This part fixes a 3.5 g camera unit above the circuit board of a small aircraft, looking forwards and 12 degrees up, with no tools for the camera itself. From the craft's centre, heights from the ground, the lens rim is at x = 13.2 mm, height 40.5 mm. Behind it come a 10 mm head 2.8 mm long, a 7.6 mm barrel, an 8.4 mm square block from 5.0 to 9.6 mm back, a board 12.6 x 12.0 x 0.8 mm against the block, and a board 13.4 x 12.6 x 0.8 mm at 12.4 mm back. Four posts with tops at 27.5 mm stand 18.3 mm out on the x and y axes, with screw holes 3.8 mm deep for 1.4 x 4.5 mm screws. Silicone grommets round the posts, 4.8 mm across, carry the circuit board, and the holder must press them down to the posts' tops. The cover rests on the two side posts' fixings with up to 5 N each; its 4.6 mm bosses are held by the same screws and put 0.7 mm under their heads. Knocks put 0.7 N on the camera. Two 1.5 mm battery leads pass 21.9 mm behind the centre, side by side at a height of 30.8 mm, and need strain relief. Yearly need: 40,000.

Snapping a camera in needs arms that bend, so the holder is moulded in polypropylene. A 0.8 mm cross reaches the four posts, stiffened by ribs 2.8 mm high.

The barrel lies in a saddle and the rear board's lower edge in two notches. Between them, two cheeks hook over the block with barbs. The barbs' undersides slope at 30 degrees and the cheeks stay sprung by 0.2 mm, so they draw the camera down without play. Entry bends each cheek by 0.6 mm over about 12 mm: 1.5 x 1.35 x 0.6 / 12² = 0.8 % strain. A window under the cheeks lets the mould's core form the barbs without a slide.

Through a 0.8 mm lug the screws would stop 0.1 mm from the bottom of their holes. Raised seats of 0.55 mm at front and rear make that 0.65 mm. At the tail, a fork with a 2.8 mm gap pinches the two leads.

The part in CadQuery (millimetres):

```python
"""Camera holder. The camera lies in a saddle and two notches; between them the sloping barbs of two cheeks draw it down."""

import math
import cadquery as cq

DRAFT = 0.8
SLOPE = math.tan(math.radians(DRAFT))
SHUT_OFF = 3  # degrees, wherever the halves of a mould slide shut on each other
SHUT = math.tan(math.radians(SHUT_OFF))
PRONG_T = 0.9
POST_AT = 18.3  # the 25.9 mm square of whoop flight boards, turned 45 degrees
GROMMET_TOP = 27.5
SCREW_CLEAR = 1.6
LENS_X, LENS_Z, CAMERA_TILT = 13.2, 40.5, 12
BARREL_D = 7.6
BLOCK = 8.4
BLOCK_FROM = 5.0
VIDEO_BOARD = (13.4, 12.6)
VIDEO_AT = 12.4
CAMERA_PCB_T = 0.8
HOLDER_T, HOLDER_ARM_W, LUG_D, HOLDER_BED = 0.8, 3.0, 4.2, (-0.7, 11.1, 11.7)  # bed: from x, to x, width
HOLDER_TOP, SEAT_D, SEAT_H = GROMMET_TOP + HOLDER_T, 3.0, 0.55  # raised seats for the front and the rear screw
HOLDER_RIB_T, HOLDER_RIB_H, RIM_Y = 0.9, 2.8, 5.25
CHEEK_X, CHEEK_TOP, CHEEK_T, CHEEK_PLAY = (4.9, 9.8), 44.6, (1.35, 1.0), 0.03  # at the root, from and to; thickness at root and top
BARB, BARB_SLOPE, BARB_LAND, BARB_PRELOAD = 0.6, 30, 0.25, 0.2  # the seated camera holds each cheek aside by the preload
RELIEF_X, RELIEF_L, RELIEF_GAP, RELIEF_TOP = -21.9, 1.4, 2.8, 32.0  # a fork that pinches the battery leads
SADDLE_X, SADDLE_W, SADDLE_TOP = 10.7, 6.0, 37.4  # its front face
REST_X, REST_TOP, NOTCH_H = (0.3, 3.7), 33.2, 0.8  # two posts, notched for the video board's lower edge
WELL_BOSS_D = 4.6
TILT = math.radians(CAMERA_TILT)
CAMERA = cq.Plane((LENS_X, 0, LENS_Z), (0, 1, 0), (math.cos(TILT), 0, math.sin(TILT)))  # normal along the line of sight
POSTS = [(POST_AT, 0), (0, POST_AT), (-POST_AT, 0), (0, -POST_AT)]


def slab(from_x, to_x, width):
    """A rectangle of the holder's plate, from one x to another."""
    return cq.Workplane(origin=((from_x + to_x) / 2, 0, GROMMET_TOP)).box(
        to_x - from_x, width, HOLDER_T, centered=(True, True, False))


def drafted(x, y, length, width, wide_z, narrow_z):
    """A block about (x, y) that narrows by the draft from one height to the other."""
    less = 2 * SLOPE * abs(wide_z - narrow_z)
    return (
        cq.Workplane(origin=(x, y, wide_z))
        .rect(length, width)
        .workplane(offset=narrow_z - wide_z)
        .rect(length - less, width - less)
        .loft(ruled=True)
    )


def wedge(x, length, at_z, to_z, slope):
    """All that lies between two faces across x, which are a length apart at one height and lean apart by slope toward the other."""
    half, more = length / 2, slope * abs(to_z - at_z)
    return (
        cq.Workplane("XZ")
        .polyline([(x - half, at_z), (x + half, at_z), (x + half + more, to_z), (x - half - more, to_z)])
        .close()
        .extrude(POST_AT, both=True)
    )


def along_sight(*half):
    """A prism along the camera's line of sight, from the (y, z) corners of its left half."""
    return (
        cq.Workplane(CAMERA)
        .polyline([*half, *[(-y, z) for y, z in half[::-1]]])
        .close()
        .extrude(2 * VIDEO_AT, both=True)
    )


def barb_tip():
    """Where a barb's sloping underside ends, across and above the line of sight, with its cheek unbent."""
    return BLOCK / 2 - BARB, BLOCK / 2 + (BARB - BARB_PRELOAD) * math.tan(math.radians(BARB_SLOPE))


def cheek_span():
    """All that lies between the front and the back edge of the cheeks."""
    return wedge(sum(CHEEK_X) / 2, CHEEK_X[1] - CHEEK_X[0], GROMMET_TOP, CHEEK_TOP, -SHUT)


def cheek_gap(z):
    return BLOCK / 2 + CHEEK_PLAY + SLOPE * (CHEEK_TOP - z)


def cheek_room():
    """The room between the holder's cheeks, from under its bed to the barbs."""
    y, z = barb_tip()
    return (
        drafted(0, 0, 2 * POST_AT, 2 * cheek_gap(GROMMET_TOP), GROMMET_TOP, CHEEK_TOP)
        .intersect(cheek_span())
        .intersect(along_sight((y, z), (y + 2, z - 2 * math.tan(math.radians(BARB_SLOPE))), (y + 2, -2 * BLOCK)))
    )


bed_from, bed_to, bed_w = HOLDER_BED
(tip_y, tip_z), (root_t, top_t) = barb_tip(), CHEEK_T
cheeks = (
    cq.Workplane("YZ")
    .polyline([(tip_y, HOLDER_TOP), (cheek_gap(HOLDER_TOP) + root_t, HOLDER_TOP),
               (cheek_gap(CHEEK_TOP) + top_t, CHEEK_TOP), (tip_y, CHEEK_TOP)])
    .close()
    .extrude(bed_to)
    .mirror("XZ", union=True)
    .intersect(cheek_span())
    .cut(along_sight((tip_y, tip_z + BARB_LAND), (tip_y + 1.6, tip_z + BARB_LAND + 2)))  # lead-in
)

back, front, up = [
    CAMERA.toWorldCoords((0, z - VIDEO_BOARD[1] / 2, -depth))
    for depth, z in ((VIDEO_AT + CAMERA_PCB_T, 0), (VIDEO_AT, 0), (VIDEO_AT + CAMERA_PCB_T, 3))
]
seats = drafted(SADDLE_X - HOLDER_RIB_T, 0, 2 * HOLDER_RIB_T, SADDLE_W, HOLDER_TOP, SADDLE_TOP)
for side in (1, -1):
    seats = seats.union(
        drafted(sum(REST_X) / 2, side * RIM_Y, REST_X[1] - REST_X[0], HOLDER_RIB_T, HOLDER_TOP, REST_TOP))
barrel = cq.Workplane(CAMERA).circle(BARREL_D / 2).extrude(BLOCK_FROM + 1, both=True)
notches = (  # with a lead-in in front
    cq.Workplane("XZ")
    .polyline([(up.x, up.z), (back.x, back.z), (front.x, front.z),
               (front.x + SLOPE * NOTCH_H, front.z + NOTCH_H), (front.x + 1.2, up.z)])
    .close()
    .extrude(bed_w, both=True)
)
seats = seats.cut(barrel).cut(notches)

inner = POST_AT - 1
holder = (
    slab(-POST_AT, POST_AT, HOLDER_ARM_W)
    .union(slab(-HOLDER_ARM_W / 2, HOLDER_ARM_W / 2, 2 * POST_AT))
    .union(slab(bed_from, bed_to, bed_w))
    .edges("|Z")
    .edges(cq.selectors.BoxSelector((-inner, -inner, GROMMET_TOP - 1), (inner, inner, HOLDER_TOP + 1)))
    .fillet(0.6)
    .union(cq.Workplane(origin=(0, 0, GROMMET_TOP)).pushPoints(POSTS).circle(LUG_D / 2).extrude(HOLDER_T))
    .union(slab(RELIEF_X - RELIEF_L / 2, RELIEF_X + RELIEF_L / 2, RELIEF_GAP + 2 * PRONG_T))
    .union(slab(RELIEF_X, -POST_AT, HOLDER_ARM_W))
    .union(cq.Workplane(origin=(0, 0, HOLDER_TOP)).pushPoints(POSTS[::2]).circle(SEAT_D / 2).extrude(SEAT_H, taper=DRAFT))
    .cut(cq.Workplane(origin=(0, 0, GROMMET_TOP - 1)).pushPoints(POSTS).circle(SCREW_CLEAR / 2).extrude(HOLDER_T + SEAT_H + 2))
)
for side in (1, -1):
    holder = holder.union(
        drafted(RELIEF_X, side * (RELIEF_GAP + PRONG_T) / 2, RELIEF_L, PRONG_T, HOLDER_TOP, RELIEF_TOP))
reach = POST_AT - WELL_BOSS_D / 2 - 0.4
ribs = [(0, 0, 2 * reach, HOLDER_RIB_T), (0, 0, HOLDER_RIB_T, 2 * reach),  # out to the four lugs, and round the bed
        *[(x, 0, 2 * HOLDER_RIB_T, 2 * RIM_Y + HOLDER_RIB_T) for x in (CHEEK_X[0] + 0.1, SADDLE_X - HOLDER_RIB_T)],
        *[(SADDLE_X / 2, side * RIM_Y, SADDLE_X, HOLDER_RIB_T) for side in (1, -1)]]
for x, y, length, width in ribs:
    holder = holder.union(drafted(x, y, length, width, HOLDER_TOP, HOLDER_TOP + HOLDER_RIB_H))
holder = holder.union(cheeks).union(seats).cut(cheek_room())

result = holder
```
